This beam joins the feet of a powered suit's two back posts, behind the wearer's hips. Datum: x from the suit's mid-plane, y rearward from the posts' rear faces, z up from the hip brackets' tops.

- Hip brackets, below at z 0: M5 threads facing up at x ±215 and ±251, y 15.
- Posts, at y 0: M4 threads facing rearward at x ±244.5, z 8 and 22.
- Back plate, flat at y 30: 3.2 mm blind rivets at x ±28, ±84 and ±150, z 15.
- Spine, standing at z 30: one M5 thread facing down at x 0, y 23.5.

Screw heads are 9.5 mm across for M5 and 7.6 for M4. Stay within x ±259.5. When the wearer stands on one foot, up to 40 N m from the far arm crosses the beam as torsion. Keep it light. Twenty a year.

The neighbours leave a 30 x 30 mm space, and the load is torsion, so a closed square tube is right. I take 6063-T6 with a 1.2 mm wall, sawn to 518 mm, which leaves 0.5 mm free at each end.

Every screw clamps only the wall that touches its neighbour. The opposite wall gets a larger hole, 10.5, 10 or 9 mm, through which the head passes. The tube is then never squeezed flat, and short screws do. The rivets need holes in the rear wall only.

Twelve 18 mm holes through top and bottom, 28 mm apart, take out weight. The shear flow is 40,000 / (2 x 28.8²) = 24 N/mm. In the 10 mm bridges between holes that averages 24 x 28 / (10 x 1.2) = 56 MPa. Local bending beside the holes is still to be tested. There is no such hole in the middle, where the spine's screw sits.

The model, in FreeCAD:

```python
"""Pelvis beam. The solid's origin is the tube's centre, at y 15, z 15 from the brief's datum.

The constants for places count from the suit's back frame, where that datum lies at y 52, z 40.
"""

import FreeCAD as App
import Part
from FreeCAD import Vector

SIDES = {-1: "right", 1: "left"}
CLEAR = {3: 3.4, 4: 4.5, 5: 5.5, 6: 6.6, 8: 8.4}
RIVET_HOLE = 3.3
UPRIGHT_IN = 260
BASE_T = 0.5
POST_W = 30
POST_D = 40
POST_OUT = UPRIGHT_IN - BASE_T
POST_X = POST_OUT - POST_W / 2
POST_Y = 32
POST_FOOT = 40
POST_REAR = POST_Y + POST_D / 2
PLUG_SCREW_Z = (48, 62)
PELVIS, PELVIS_WALL, PELVIS_SCREW_X = 30, 1.2, (215, 251)
PELVIS_Y = POST_REAR + PELVIS / 2
PLATE_Y = POST_REAR + PELVIS
PLATE_FOOT_X = (-150, -84, -28, 28, 84, 150)
SPINE_D = 10
WEB_T = 1.5
SPINE_Y = PLATE_Y - WEB_T - SPINE_D / 2
PY = Vector(0, 1, 0)
PZ = Vector(0, 0, 1)
NZ = Vector(0, 0, -1)


def drill(shape, points, normal, d, deep):
    return shape.cut([Part.makeCylinder(d / 2, deep, p, normal * -1) for p in points])


def make_pelvis_beam():
    half = POST_OUT - 0.5
    inner = PELVIS - 2 * PELVIS_WALL
    beam = Part.makeBox(2 * half, PELVIS, PELVIS, Vector(-half, -PELVIS / 2, -PELVIS / 2))
    beam = beam.cut(Part.makeBox(2 * half, inner, inner, Vector(-half, -inner / 2, -inner / 2)))
    down = [Vector(s * x, 0, PELVIS / 2) for s in SIDES for x in PELVIS_SCREW_X]
    across = [Vector(s * POST_X, PELVIS / 2, z - POST_FOOT - PELVIS / 2) for s in SIDES for z in PLUG_SCREW_Z]
    beam = drill(beam, down, PZ, CLEAR[5], PELVIS)
    beam = drill(beam, down, PZ, 10.5, PELVIS_WALL)  # the screws' heads pass the near walls
    beam = drill(beam, [Vector(28 * k, 0, PELVIS / 2) for k in range(-6, 7) if k], PZ, 18, PELVIS)
    spine = Vector(0, SPINE_Y - PELVIS_Y, -PELVIS / 2)
    beam = drill(beam, [spine], NZ, CLEAR[5], PELVIS)
    beam = drill(beam, [spine], NZ, 10, PELVIS_WALL)
    beam = drill(beam, across, PY, CLEAR[4], PELVIS)
    beam = drill(beam, across, PY, 9, PELVIS_WALL)
    beam = drill(beam, [Vector(x, PELVIS / 2, 0) for x in PLATE_FOOT_X], PY, RIVET_HOLE, PELVIS_WALL)
    return beam


result = make_pelvis_beam()
Part.show(result)
```
